The thumb drops a pipette's tip with a pusher that drives an ejector sleeve 7 mm down, with up to 30 N applied at x=17 and a height of 107. Heights are from the sleeve's top at rest, x from the plunger's axis: at x=13.8 the sleeve has a 2 mm lug with a 4.2×3.1 slot, to be pulled off by hand, and the frame a plate at 2–4.5 with a 5.7×3.1 slot, which ends the stroke and carries the return spring (Ø7.4 outside, Ø6.2 inside, 30 long at rest, 4 to 7 N). The handle is entered from above through an 8.7 mm wide slot at x=11.05–16.95 in a roof at 88–90.5, under which the pusher must stop, even with the sleeve off; above stands a neck of R15 about x=−4, and 20,000 a year are wiped with ethanol at 4–40 °C.

Pad, shaft, catches and sleeve coupling are one ASA injection moulding. The mould opens along x, so prongs and catches lie flat in it and need no slides.

Two prongs, 5.1 mm over their barbs, snap through the lug's 4.2 mm slot. The barbs are ramped both ways, so the sleeve also pulls off. Shoulders 5.4 mm wide drive it down. At 11.5 mm the tongue thickens from 2.8 to 4.2 mm, too thick for the frame's slot, and that ends the stroke after 7 mm.

Two catches, 10 mm across, spring out under the roof. Their arms are 1.2 mm thick and 11 mm long and bend 0.65 mm on entry: 1.5 × 1.2 × 0.65 / 11² is 1% strain.

Most of the shaft is cored to 1.6 mm walls, as a solid 5.6 × 8.4 mm bar would sink. The thumb presses 3.2 mm behind the tongue: unguided, 96 N·mm on 5 mm³ is 19 MPa of bending at the prongs' slit.

CAD program (CadQuery, mm):

```python
"""Pusher."""

from math import radians, tan
import cadquery as cq

DRAFT = 0.52  # degrees, on long cores
PLAY = 0.15  # a side, where moulded pieces slide
FIT = 0.1  # a side, where they only locate
ROOT = 0.4  # radius in moulded inside corners
EJECT = 7
HANDLE_Z = 108
PAD_Z = 219
FRAME_Z = 117
BACK_H = 97.5
ROOF = 2.5
NECK_X, NECK_R = -4, 15
ARM_SLIT = 1.1
EAR_T = 2.5
CONE_FLANGE = 1.5
SHAFT_X, SHAFT_W, SHAFT_R = (11.2, 16.8), 8.4, 2
PAD_X, PAD_W, PAD_T, PAD_CORNER, PAD_EDGE = (7.5, 25.5), (21.4, 12), (4.2, 1.7), 4, 0.7  # pairs: at its root and tip
BLADE_X, BLADE_D, BLADE_T, TONGUE_W, TONGUE_T = 13.8, 5.8, 4.2, 5.4, 2.8
PRONG_W, BARB_W, BARB_ANGLE, BARB_NOSE, SLIT = 4, 5.1, 55, 3, (7.5, 1.6)  # the sleeve pulls off the ramps at about 20 N
SPINE_W, CATCH_W, CATCH_ARM, CATCH_SIZE = 3, 10, (1.2, 11), (3.5, 3.5)  # the arm's thickness and length, the catch's depth and height
LUG_T = 2
SLEEVE_GAP = 0.5
SHAFT_WALL = 1.6
SLEEVE_TOP = FRAME_Z - CONE_FLANGE - SLEEVE_GAP
EJECTOR_SPRING = 0.6, 7.4, 8, 39, 30
EJECTOR_TOP = FRAME_Z + EAR_T + EJECTOR_SPRING[4]


def shaft_plan():
    """The section of the pusher's shaft."""
    (near, far), half = SHAFT_X, SHAFT_W / 2
    return (
        cq.Sketch()
        .polygon([(near, -half), (far, 0.1 - half), (far, half - 0.1), (near, half), (near, -half)])
        .vertices(">X")
        .fillet(SHAFT_R)
        .reset()
    )


def make_pusher():
    """Its origin lies on the pipette's axis, level with the sleeve's top. Two catches under the handle's roof are its upper stop."""
    pad, roof, (root, tip) = PAD_Z - SLEEVE_TOP, HANDLE_Z + BACK_H - ROOF - SLEEVE_TOP, PAD_X
    spring, stop = EJECTOR_TOP - SLEEVE_TOP, FRAME_Z + EAR_T + EJECT - SLEEVE_TOP
    (near, far), arm, long = SHAFT_X, SHAFT_W / 2 - CATCH_ARM[0], CATCH_ARM[1]
    crest, nose = -LUG_T - (BARB_W - PRONG_W) / 2 / tan(radians(BARB_ANGLE)), -LUG_T - BARB_NOSE

    # two prongs, ramped both ways, under shoulders that drive the sleeve
    half_outline = [
        (0, nose), (PRONG_W / 2 - 0.3, nose), (BARB_W / 2, crest - 0.3), (BARB_W / 2, crest), (PRONG_W / 2, -LUG_T),
        (PRONG_W / 2, 0), (TONGUE_W / 2, 0), (TONGUE_W / 2, stop), (0, stop)]
    outline = half_outline + [(-y, z) for y, z in half_outline[-2:0:-1]]
    middle = cq.Workplane("YZ", origin=(BLADE_X, 0, 0))
    blade = (
        middle.polyline(outline).close().extrude(TONGUE_T / 2, both=True)
        .cut(middle.slot2D(2 * SLIT[0], SLIT[1], 90).extrude(TONGUE_T, both=True))
    )
    # guides the spring; its foot lands on the frame's plate
    foot = cq.Workplane("XY", origin=(BLADE_X, 0, stop))
    guide = (
        foot.circle(BLADE_D / 2).extrude(spring - stop)
        .intersect(foot.rect(BLADE_T, 10).extrude(spring - stop))
    )
    blade = blade.union(guide)

    plan = (
        cq.Sketch()
        .polygon([
            (root, -PAD_W[0] / 2), (tip, -PAD_W[1] / 2), (tip, PAD_W[1] / 2), (root, PAD_W[0] / 2),
            (root, -PAD_W[0] / 2)])
        .vertices(">X")
        .fillet(PAD_CORNER)
        .reset()
    )
    wedge = (
        cq.Workplane("XZ")
        .polyline([(root, pad), (tip + 1, pad + 0.5), (tip + 1, pad + 0.4 + PAD_T[1]), (root, pad + PAD_T[0])])
        .close()
        .extrude(15, both=True)
    )
    pusher = (
        cq.Workplane("XY", origin=(0, 0, pad))
        .placeSketch(plan)
        .extrude(PAD_T[0] + 1)
        .intersect(wedge)
        .edges("not(|Z or <X)")
        .fillet(PAD_EDGE)
    )
    pusher = pusher.cut(cq.Workplane("XY", origin=(NECK_X, 0, pad)).circle(NECK_R + PLAY).extrude(6, both=True))
    pusher = pusher.union(
        cq.Workplane("XY", origin=(0, 0, spring)).placeSketch(shaft_plan()).extrude(pad + 1 - spring))

    # cored out from the plunger's side
    for low, high in ((spring + 2, roof - long - 2), (roof + ARM_SLIT + SHAFT_WALL, pad + 1.4)):
        window = cq.Sketch().rect(SHAFT_W - 2 * SHAFT_WALL, high - low).vertices().fillet(1).reset()
        pusher = pusher.cut(
            cq.Workplane("YZ", origin=(near - 1, 0, (low + high) / 2))
            .placeSketch(window)
            .extrude(far - near + 1 - SHAFT_WALL, taper=2)
        )

    # the catches
    catch = (
        cq.Workplane("YZ", origin=(near, 0, 0))
        .polyline([
            (arm, roof - CATCH_SIZE[1]), (SHAFT_W / 2 - FIT, roof - CATCH_SIZE[1]), (CATCH_W / 2, roof - 0.8),
            (CATCH_W / 2, roof), (arm, roof)])
        .close()
        .extrude(CATCH_SIZE[0])
    )
    pusher = pusher.union(catch).union(catch.mirror("XZ"))

    # frees their arms from the spine
    slit_plan = (
        cq.Sketch()
        .polygon([
            (SPINE_W / 2, roof - long), (arm, roof - long), (arm, roof), (CATCH_W, roof), (CATCH_W, roof + ARM_SLIT),
            (SPINE_W / 2, roof + ARM_SLIT), (SPINE_W / 2, roof - long)])
        .vertices("<Y or >Y")
        .fillet(ROOT)
        .reset()
    )
    slit = cq.Workplane("YZ", origin=(near, 0, 0)).placeSketch(slit_plan).extrude(far - near, taper=-DRAFT)
    pusher = pusher.cut(slit).cut(slit.mirror("XZ"))

    return pusher.union(blade)


result = make_pusher()
```
